In a walking robot's pelvis this part holds one of the two drives that swing the legs, between a front and a back plate, each 5 mm thick, whose inner faces lie 60 mm either side of the drive's axis. Depths count from the drive's output face, beyond which the next link turns: the 108 mm housing runs from 6 to 66 mm, with six M5 threads on a 99 mm circle in its front, a 90 mm bearing standing 2 mm proud of that front, and a 79 mm ring turning in front of the bearing; each plate has four countersunk M5 holes, 16 mm to each side of the axis at depths of 33 and 47 mm. The drive gives 360 N m about its axis, the next joint can put as much across it, and 600 are needed a year for indoor use.

The part has to turn a round drive into two flat mountings and carry 360 N m both ways. Milling it from solid 7075-T6 gives ring, sleeve and pads in one piece.

The ring is 5 mm thick and starts at a depth of 1 mm, clear of the next link. Its 86 mm opening leaves 3.5 mm round the turning ring, and a 90.2 mm recess takes the proud bearing. Six countersunk M5 screws go through it into the housing.

Behind it a sleeve with a 108.2 mm bore and a 2.9 mm wall steadies the drive down to a depth of 54 mm. Two pads, 44 mm wide, rise from the sleeve to the plates. The torque gives 360 / 0.12 = 3.0 kN at each plate, or 750 N a screw. The next joint's torque weighs more: it acts in the plane of the plates, 180 N m at each, on four screws 17.5 mm from their middle, which is 180 / (4 x 0.0175) = 2.6 kN a screw. Both peaks together put 3.0 kN on the worst screw. Friction under a screw clamped with 8 kN holds only about 0.15 x 8 = 1.2 kN, so at peak the screws carry the load in shear: they must be of class 10.9, which shears at about 7.6 kN, and need thread locker. The pads are 8.3 mm thick at the screws, so an M5x12 gets 7.2 mm of thread and stops short of the housing.

The model, in CadQuery:

```python
"""Hip collar."""

import math
import cadquery as cq

CLEARANCE = 5.5  # ISO 273, medium
SUNK_HEAD = 9.3  # ISO 14581

# The large drive. z = 0 is its mounting face, and depths are measured behind it.
D = 108
SEAT = 5  # thickness of the frame that it is bolted to
ROLLER = 90  # outside of the crossed roller bearing
MOUNT = (6, 99)  # screws into the housing: count, circle
PROUD = 2  # the output bearing stands so far out of the housing, into a recess of the frame
NOSE = SEAT + 1

SLEEVE = 3  # wall of a collar round a drive
BORE_PLAY = 0.2  # round a drive's housing
HIP_PAD = (60, 22, 26, 54)  # a collar's pads: reach, half width, from and to behind the output face
HIP_PAD_SCREWS = [(x, depth) for x in (-16, 16) for depth in (33, 47)]

reach, half, start, end = HIP_PAD
radius = D / 2 + SLEEVE
angle = math.atan2(reach, half) - math.acos(radius / math.hypot(reach, half))
tangent = (radius * math.cos(angle), radius * math.sin(angle))

# A sleeve for a drive, with a pad for the front plate and one for the back plate.
sleeve = cq.Workplane("XY").workplane(offset=-end).circle(radius).extrude(end - 1)
corners = [(half, -reach), (tangent[0], -tangent[1]), tangent, (half, reach)]
pads = (
    cq.Workplane("XY")
    .workplane(offset=-end)
    .polyline(corners + [(-x, y) for x, y in corners[::-1]])
    .close()
    .extrude(end - start)
)
body = sleeve.union(pads)

# The bore that takes a drive from behind, and the ring that it is screwed to.
for diameter, depth in ((ROLLER - 4, 0), (ROLLER + BORE_PLAY, NOSE - PROUD), (D + BORE_PLAY, NOSE)):
    body = body.cut(
        cq.Workplane("XY").workplane(offset=-depth).circle(diameter / 2).extrude(-(end + 1))
    )

# Countersunk screws, whose heads end 0.2 under the face.
body = (
    body.copyWorkplane(cq.Workplane("XY", origin=(0, 0, -1)))
    .polarArray(MOUNT[1] / 2, 0, 360, MOUNT[0])
    .cskHole(CLEARANCE, SUNK_HEAD + 0.4, 90)
)

# Screw holes in both pads.
body = (
    body.copyWorkplane(cq.Workplane("XZ", origin=(0, -reach, 0)))
    .pushPoints([(x, -depth) for x, depth in HIP_PAD_SCREWS])
    .hole(5)
)

result = body
```
